Where mains and compressed air enter a machine cabinet, the back needs a plate that stays put while the panels on both sides of it are taken off. Measure x from the middle of the back, to the right as seen from outside, and z from the floor.

- The frame offers two flush steel rails, one from z = 135 to 215 mm, the other from 700 to 780 mm.
- The removable panels end at x = ±240 mm.
- The mains inlet has an M22 neck at x = 50, z = 300 mm; the air union has an M16 neck at x = -50, z = 300 mm. Both clamp on the sheet; the necks are 12 and 14 mm long.
- It must take a hand's tug on lead or hose, and be safely earthed.
- Indoor use; 20 a year.

Because the supply lines end here, the plate must not be a panel that someone unscrews. It is welded to both rails, which also earths it through the frame, and is coated along with them.

A flat laser-cut sheet of 2 mm DC01 is enough: welded top and bottom, it takes a tug on a plug, and both necks clamp it with thread to spare. It is 474 mm wide, so a 3 mm gap remains to each removable panel. In height it runs from 185 to 743 mm and laps the lower rail by 30 mm and the upper one by 43 mm, which gives the welder room on both.

The holes are 22.5 and 16.5 mm, half a millimetre over the necks. There are no screw holes. The corners have a radius of 4 mm.

The part in build123d (millimetres):

```python
"""Inlet plate. Stays on the frame between the two rear panels. Drawn lying down: y is the height above the floor, and the outside faces up."""

from collections import namedtuple
from build123d import *

Z = Vector(0, 0, 1)
PITCH = {2: 0.4, 3: 0.5, 4: 0.7, 5: 0.8, 6: 1, 8: 1.25, 10: 1.5, 12: 1.75, 24: 3}  # ISO 261
LEAD_IN = 0.5
Holes = namedtuple("Holes", "mouths out d depth kind")
Pocket = namedtuple("Pocket", "floor out along length width radius height")


def turned(points, mode=Mode.ADD):
    """Revolves the outline (diameter, z) about Z."""
    with BuildSketch(Plane.XZ) as outline:
        Polygon(*[(d / 2, z) for d, z in points], align=None)
    revolve(outline.sketch, Axis.Z, mode=mode)


def prism(plane, points, amount, radius=0, both=False, mode=Mode.ADD):
    with BuildSketch(plane) as outline:
        Polygon(*points, align=None)
        if radius:
            fillet(outline.vertices(), radius)
    extrude(outline.sketch, amount, dir=plane.z_dir, both=both, mode=mode)


def hole_outline(holes):
    d, depth = holes.d, holes.depth
    if holes.kind == "tap":  # the core hole runs three pitches past the thread
        core, end = round(d - PITCH[d] + 0.01, 1), depth + 3 * PITCH[d]
        return [(0, 0), (d, 0), (d, -depth), (core, -depth), (core, -end), (0, -end)]
    if holes.kind == "seat":
        return [(0, 0), (d + 2 * LEAD_IN, 0), (d, -LEAD_IN), (d, -depth), (0, -depth)]
    return [(0, 0), (d, 0), (d, -depth), (0, -depth)]


def cutters(feature):
    with BuildPart() as cutter:
        if isinstance(feature, Pocket):
            with BuildSketch():
                RectangleRounded(feature.length, feature.width, feature.radius)
            extrude(amount=feature.height)
            planes = [Plane(Vector(feature.floor), feature.along, feature.out)]
        else:
            turned(hole_outline(feature))
            planes = [Plane(Vector(mouth), z_dir=feature.out) for mouth in feature.mouths]
    return [plane * cutter.solid() for plane in planes]


def machine(features):
    """Cuts pockets and holes into the part that is being built."""
    add([cutter for feature in features for cutter in cutters(feature)], mode=Mode.SUBTRACT)


def drills(mouths, out, d, wall):
    return Holes([Vector(p) for p in mouths], out, d, wall + 1, "drill")


def make_plate(outline, t, holes=(), radius=0, plane=Plane.XY):
    with BuildPart() as part:
        prism(plane, outline, t, radius)
        if holes:
            machine(holes)
    return part.part


def oblong(x0, x1, y0, y1):
    return [(x0, y0), (x1, y0), (x1, y1), (x0, y1)]


SKIN = 2
BUTTON_D = 22
LONG_SCREWS = (-1000, -340, 340, 1000)
PANEL_SCREW_Z = (197, 722)
DECK_HALF = 1100
PANEL_Z = (185, 743)
INLET_AT, AIR_INLET_AT, AIR_INLET_D = (50, 300), (-50, 300), 16
REAR_PANEL_X = sum(LONG_SCREWS[2:]) / 2


def cabinet_panel(half, spots, *holes):
    return make_plate(oblong(-half, half, *PANEL_Z), SKIN, [drills([(x, z, SKIN) for x in spots for z in PANEL_SCREW_Z], Z, 7, SKIN), *holes], 4)


result = cabinet_panel(2 * REAR_PANEL_X - DECK_HALF - 3, (), *[drills([(*spot, SKIN)], Z, d + 0.5, SKIN) for spot, d in ((INLET_AT, BUTTON_D), (AIR_INLET_AT, AIR_INLET_D))])
```
